- For the right arm of a hand-posed toy: the forearm half that faces the body.
- Datum: side view, x to the tail, y up, angles from x; z from the parting toward the body, in mm. Elbow (−71, 190), wrist (−82, 214), 26.4 apart.
- Rim shared with the outer half. Front side: 7.4, 9, 6.8 and 5 from the centre line at 0, 7, 15 and 26.4 from the elbow. Rear side: 6, 5 and 5 at 0, 14 and 26.4.
- The outer half carries both pins: 8 mm at the elbow, ending at z = 4.2 and cored for a 2.3 mm tapping screw; 4 mm at the wrist, ending at z = 4.9.
- Upper arm's tongue: 14 across, to z = 3, neck 10 wide, swinging from −9° to 51°.
- Hand's tongue: 10 across, to z = 2.4, neck 7 wide, swinging from 110° to 170°. The hand clears 13.6 across.
- The forearm must stop both swings, at 0.34 N m.
- 60,000 a year.

Two tongues have to turn inside this forearm and stop at set angles. I mould the half in ABS as a shallow shell with a round cheek at each joint, 17 mm across at the elbow and 13 mm at the wrist.

Each tongue has a round room with 0.125 mm of side clearance. The wall is open only where the neck swings, so the ends of each opening are the stops and no extra piece is needed. The wrist is the harder case: 0.34 N m at 4.7 mm is 72 N, about 10 MPa over both halves.

The pin ends sit in sockets, so each pin is held on both sides of its tongue. At the elbow the socket has 0.1 mm of play and a screw draws the halves together, its head in a well. At the wrist the 4 mm pin is too thin to take that screw, so its socket is 0.05 mm tight and holds by its press fit.

The model, in build123d:

```python
"""Right forearm inner."""

import math
from collections import namedtuple
from functools import cache
from build123d import *

DRAFT = 1.0
PLAY = 0.25
LEAD = 0.3
Screw = namedtuple("Screw", "d length head head_height pilot clear boss well floor")
LARGE, SMALL = Screw(2.6, 8, 4.9, 2.16, 2.1, 2.9, 5.6, 5.6, 2.0), Screw(2.3, 6, 4.4, 1.91, 1.8, 2.6, 5.0, 5.0, 1.4)
SHOULDER = (-45, 217)
ELBOW = (-71, 190)
WRIST = (-82, 214)
HAND_SCREW = (-91, 221.5)
FOREARM_HEIGHT = 7.6
ELBOW_CHEEK = 17.0
WRIST_CHEEK = 13.0
ELBOW_TONGUE, WRIST_TONGUE, ELBOW_PIN, WRIST_PIN = (14.0, 3.0, 10.0), (10.0, 2.4, 7.0), 8.0, 4.0  # tongues: diameter, half thickness, width of the neck
ELBOW_RANGE, WRIST_RANGE = (-5.0, 55.0), (-30.0, 30.0)
PIN_SOCKETS = (1.2, 2.5)  # how deep the pins of elbow and wrist end in the inner half
ELBOW_SEAT = ELBOW_TONGUE[1] + PIN_SOCKETS[0] + SMALL.floor
CUT = Mode.SUBTRACT


def tan(degrees):
    return math.tan(math.radians(degrees))


def polar(at, radius, degrees):
    return (at[0] + radius * math.cos(math.radians(degrees)), at[1] + radius * math.sin(math.radians(degrees)))


def bearing(a, b):
    return math.degrees(math.atan2(b[1] - a[1], b[0] - a[0]))


def arc(at, radius, start, end, count=7):
    return [polar(at, radius, start + (end - start) * k / (count - 1)) for k in range(count)]


def grown(points, by):
    """The corners of a closed outline, moved outward."""
    turn = math.copysign(1, sum(p[0] * q[1] - q[0] * p[1] for p, q in zip(points, [*points[1:], points[0]])))
    out = []
    for k, p in enumerate(points):
        a, b = (Vector(p) - Vector(points[k - 1])).normalized(), (Vector(points[(k + 1) % len(points)]) - Vector(p)).normalized()
        shift = Vector(a.Y + b.Y, -a.X - b.X) * (turn * by / (1 + a.dot(b)))
        out.append((p[0] + shift.X, p[1] + shift.Y))
    return out


def contour(outline, grow=0.0, z=0.0):
    """The edges of a closed outline. Points of it are joined by lines; a list of points among them is a smooth run."""
    runs = [run if isinstance(run, list) else [run] for run in outline]
    points, edges, k = [Vector(*p, z) for p in grown([p for run in runs for p in run], grow)], [], 0
    if len(runs) == 1:
        return [Edge.make_spline(points, periodic=True, parameters=list(range(len(points) + 1)))]
    for run in runs:
        if len(run) > 1:
            edges.append(Edge.make_spline(points[k:k + len(run)]))
        k += len(run)
        edges.append(Edge.make_line(points[k - 1], points[k % len(points)]))
    return edges


class Slab(BasePartObject):
    """An outline raised from z0 to z1. It is true at z0 and narrows toward z1 by the draft (a negative draft widens it)."""

    def __init__(self, outline, z0, z1, draft=DRAFT, grow=0.0, mode=Mode.ADD):
        foot, head = contour(outline, grow, z0), contour(outline, grow - abs(z1 - z0) * tan(draft), z1)
        sides = [Face(Wire.make_polygon([a @ 0, a @ 1, b @ 1, b @ 0])) if a.geom_type == GeomType.LINE else Face.make_surface_from_curves(a, b) for a, b in zip(foot, head)]
        super().__init__(Solid(Shell([Face(Wire(foot)), Face(Wire(head)), *sides])), mode=mode)


class Post(BasePartObject):
    """A round post of diameter d at z0 that narrows toward z1 by the draft."""

    def __init__(self, d, z0, z1, draft=0.0, mode=Mode.ADD):
        plane, height = Plane((0, 0, z0), x_dir=(1, 0, 0), z_dir=(0, 0, z1 - z0)), abs(z1 - z0)
        super().__init__(Solid.make_cone(d / 2, d / 2 - height * tan(draft), height, plane) if draft else Solid.make_cylinder(d / 2, height, plane), mode=mode)


class Pilot(Post):
    """The cored hole for a tapping screw, from its mouth at z0."""

    def __init__(self, screw, z0, z1, mode=CUT):
        super().__init__(screw.pilot + 0.1, z0, z1, 0.7, mode)


def lead_in(d, z, way, size=LEAD, mode=CUT):
    """Chamfers the mouth, at z, of a hole that runs up (1) or down (-1) from there."""
    Post(d + 2 * size + 0.2, z - way * 0.1, z + way * (size + 0.1), 45, mode=mode)


def spigot(d, z0, z1, draft=0.0, size=LEAD, slope=45):
    """A post that ends at z1 in a lead-in."""
    neck_z = z1 - math.copysign(size, z1 - z0)
    with BuildPart() as pin:
        Post(d, z0, neck_z, draft)
        Post(d - 2 * abs(neck_z - z0) * tan(draft), neck_z, z1, slope)
    add(pin.part)


def bar(a, b, width):
    """The outline of a straight rib from a to b."""
    way = bearing(a, b)
    return [polar(a, width / 2, way - 90), polar(b, width / 2, way - 90), polar(b, width / 2, way + 90), polar(a, width / 2, way + 90)]


def swept(at, width, reach, low, high):
    """The outline of the room that a tongue of that width sweeps between two directions."""
    first, last = (bar(at, polar(at, reach, way), width + 0.02) for way in (low, high))
    return [first[0], [first[1], *arc(at, math.hypot(reach, width / 2), low, high, 3), last[2]], last[3]]


def box_at(at, length, width, degrees):
    return bar(polar(at, -length / 2, degrees), polar(at, length / 2, degrees), width)


def disc_seat(at, d, z):
    """The shallow seat of a joint disc, whose floor is at z."""
    with Locations(at):
        Post(d + PLAY, z, z + 3, mode=CUT)


@cache
def forearm_half(inner):
    way, length = bearing(ELBOW, WRIST), math.dist(ELBOW, WRIST)
    at = lambda along, out: polar(polar(ELBOW, along, way), out, way + 90)
    outline = [[at(0, 7.4), at(7, 9), at(15, 6.8), at(length, 5)], [at(length, -5), at(14, -5), at(0, -6)]]
    cheeks = ((ELBOW, ELBOW_CHEEK, ELBOW_TONGUE, FOREARM_HEIGHT), (WRIST, WRIST_CHEEK, WRIST_TONGUE, FOREARM_HEIGHT - 0.8))
    with BuildPart() as room:
        Slab(outline, -2, FOREARM_HEIGHT - 3, DRAFT, -1.5)
        sweeps = [bearing(ELBOW, SHOULDER) - end for end in ELBOW_RANGE[::-1]], [bearing(WRIST, HAND_SCREW) + end for end in WRIST_RANGE]
        for (centre, cheek, (_, thick, width), _), sweep in zip(cheeks, sweeps):  # open where the tongues swing; the ends of each opening are its stops
            Slab(swept(centre, width, 12, *sweep), thick + PLAY / 2, -2, 0)
            with Locations(centre):
                Post(cheek - 2.4, -2, thick + PLAY / 2)
    with BuildPart() as arm:
        Slab(outline, 0, FOREARM_HEIGHT - 1.4, 4)
        fillet(arm.faces().sort_by(Axis.Z)[-1].edges().filter_by(GeomType.BSPLINE).sort_by(SortBy.LENGTH)[-2:], 2)
        for centre, cheek, _, height in cheeks:
            with Locations(centre):
                Post(cheek, 0, height - 0.8, 2)
                Post(cheek - 0.9, height - 0.8, height, 40)
        add(room.part, mode=CUT)
        # Each pin is whole on the outer half. Its cone opens the O-ring that sits in the tongue for friction, and it ends in a socket of the inner half: screwed at the elbow, pressed at the wrist
        for centre, pin, tongue, depth, fit in ((ELBOW, ELBOW_PIN, ELBOW_TONGUE[1], PIN_SOCKETS[0], 0.1), (WRIST, WRIST_PIN, WRIST_TONGUE[1], PIN_SOCKETS[1], -0.05)):
            with Locations(centre):
                if inner:
                    Post(pin + 2.6, tongue + PLAY / 2, FOREARM_HEIGHT - 2.5, -5)
                    Post(pin + fit, 0, tongue + depth, 0.6, mode=CUT)
                    lead_in(pin + fit - 0.05, tongue + PLAY / 2, 1)
                else:
                    Post(root := pin + 2 * tongue * tan(0.6), tongue, FOREARM_HEIGHT - 2.5, -5)
                    spigot(root, tongue, -tongue - depth, 0.6, 0.6, 35)
        if inner:
            Slab(box_at(WRIST, 6.5, 1.1, 60), FOREARM_HEIGHT - 1.3, FOREARM_HEIGHT, -10, mode=CUT)
        else:
            disc_seat(ELBOW, 13, FOREARM_HEIGHT - 0.4)
            disc_seat(WRIST, 10.5, FOREARM_HEIGHT - 1.2)
        with Locations(ELBOW):
            if inner:
                Post(SMALL.clear, 0, FOREARM_HEIGHT, mode=CUT)
                Post(SMALL.well, ELBOW_SEAT, FOREARM_HEIGHT + 1, -DRAFT, mode=CUT)
            else:
                Pilot(SMALL, SMALL.floor - ELBOW_SEAT - 0.1, FOREARM_HEIGHT - 2.5)
    return arm.part


def tapping_screw(screw):
    with BuildPart() as part:
        with BuildSketch(Plane.XZ):
            Polygon((0, -screw.length), (0.25, -screw.length), (screw.d / 2, 0.8 * screw.d - screw.length), (screw.d / 2, 0), (screw.head / 2, 0),
                    (screw.head / 2, 0.58 * screw.head_height), (screw.head / 3, screw.head_height), (0, screw.head_height), align=None)
        revolve(axis=Axis.Z)
    return part.part


def make_screw():
    return tapping_screw(LARGE)


screw = make_screw()

result = forearm_half(True)
```
